- Keeps rain out of the upright seam between the front and rear halves of a printed cap on a robot's roof. One piece seals one side of the seam.
- Datum: the cap's centre line x = 0, the roof z = 0.
- The cap's outer skin along the seam: level at z = 103 out to x = 110, sloping to x = 149.5 at z = 26, then straight down to the roof.
- A 90 mm opening in the cap's top interrupts the seam out to x = 45.
- Both halves have flanges with a rebate. Closed, it leaves a slot 2 wide that begins 1.5 under the skin. The flanges end 10 under it.
- The rear half is taken off for service, so the seal stays on the front one.
- 5 to 40 °C, no pressure.
- 20 a year.

The slot is 2 mm wide between two printed faces that are never quite flat. Closed-cell sponge, 3 mm thick, is squeezed by a third there. It follows the faces and does not soak up water.

The strip is laser-cut flat in its final angled shape, from the top opening down to the roof, so it has no joints at the corners. It is 7.3 wide, from 1.7 to 9 under the skin. That leaves 0.2 to the rebate's outer edge and keeps the foam 1 mm inside the flanges' inner edge. 

It is bonded to the front half only, so the rear half lifts away clean. The same piece, turned round, serves the other side.

CAD program (build123d, mm):

```python
"""Turret gasket. Seals one side of the seam, from the cap's top opening down to the roof; drawn free, before it is squeezed.

Heights count from the floor, so the roof lies at z = 1092; the seam's middle plane is y = 86.
"""

from build123d import *

TOWER_X = 150
TOWER_BACK = 238
ROOF_Z = 1092
WALL = 3
GASKET_T = 3
SIGN_Y = (-45, 15)
TURRET_TOP = 1195
TURRET_X = 110
TURRET_SEAM = 86
TURRET_RIM = 10
MAST_Y = 80
NECK_BORE_R = 45
CUT = Mode.SUBTRACT


def both(size):
    return (-size, size)


def mirrored(points):
    return [(-p[0], *p[1:]) for p in reversed(points)]


def block(xs, ys, zs, mode=Mode.ADD, on=Location()):
    with Locations(on * Pos(sum(xs) / 2, sum(ys) / 2, sum(zs) / 2)):
        Box(abs(xs[1] - xs[0]), abs(ys[1] - ys[0]), abs(zs[1] - zs[0]), mode=mode)


def normal(points):
    points = [Vector(p) for p in points]
    return sum((a.cross(b) for a, b in edges_of(points)), Vector()).normalized()


def edges_of(points):
    return list(zip(points, [*points[1:], points[0]]))


def across(a, b):
    """Three points of the facet that runs along x through two (y, z)."""
    return [(0, *a), (0, *b), (1, *a)]


def faceted(facets, core, inset=0):
    """The convex body round the point core, with a facet through each three points, set in by inset."""
    with BuildPart() as body:
        with Locations(core):
            Box(1000, 1000, 1000)
        for points in facets:
            n = normal(points)
            n = n if n.dot(Vector(points[0]) - Vector(core)) > 0 else -n
            split(bisect_by=Plane(Vector(points[0]) - n * inset, z_dir=n), keep=Keep.BOTTOM)
    return body.part


def turret_facets():
    front, x = SIGN_Y[1] + 0.3, TOWER_X - 0.5
    outline = [(front, ROOF_Z), (front, TURRET_TOP), (185, TURRET_TOP), (TOWER_BACK - 0.5, 1118), (TOWER_BACK - 0.5, ROOF_Z)]
    side = [[(x, 0, ROOF_Z), (x, 1, ROOF_Z), (x, 0, 1118)], [(x, 0, 1118), (x, 1, 1118), (TURRET_X, 0, TURRET_TOP)]]
    return [*[across(a, b) for a, b in edges_of(outline)[:-1]], *side, *map(mirrored, side)], (0, MAST_Y, 1120)


outer = WALL / 2 + 0.2
inner = TURRET_RIM - 1
width = GASKET_T
xs = (NECK_BORE_R, TOWER_X)

with BuildPart() as band:
    add(faceted(*turret_facets(), outer))
    add(faceted(*turret_facets(), inner), mode=CUT)
    block(xs, both(width / 2), (ROOF_Z, TURRET_TOP), Mode.INTERSECT, Pos(0, TURRET_SEAM))

result = band.part
```
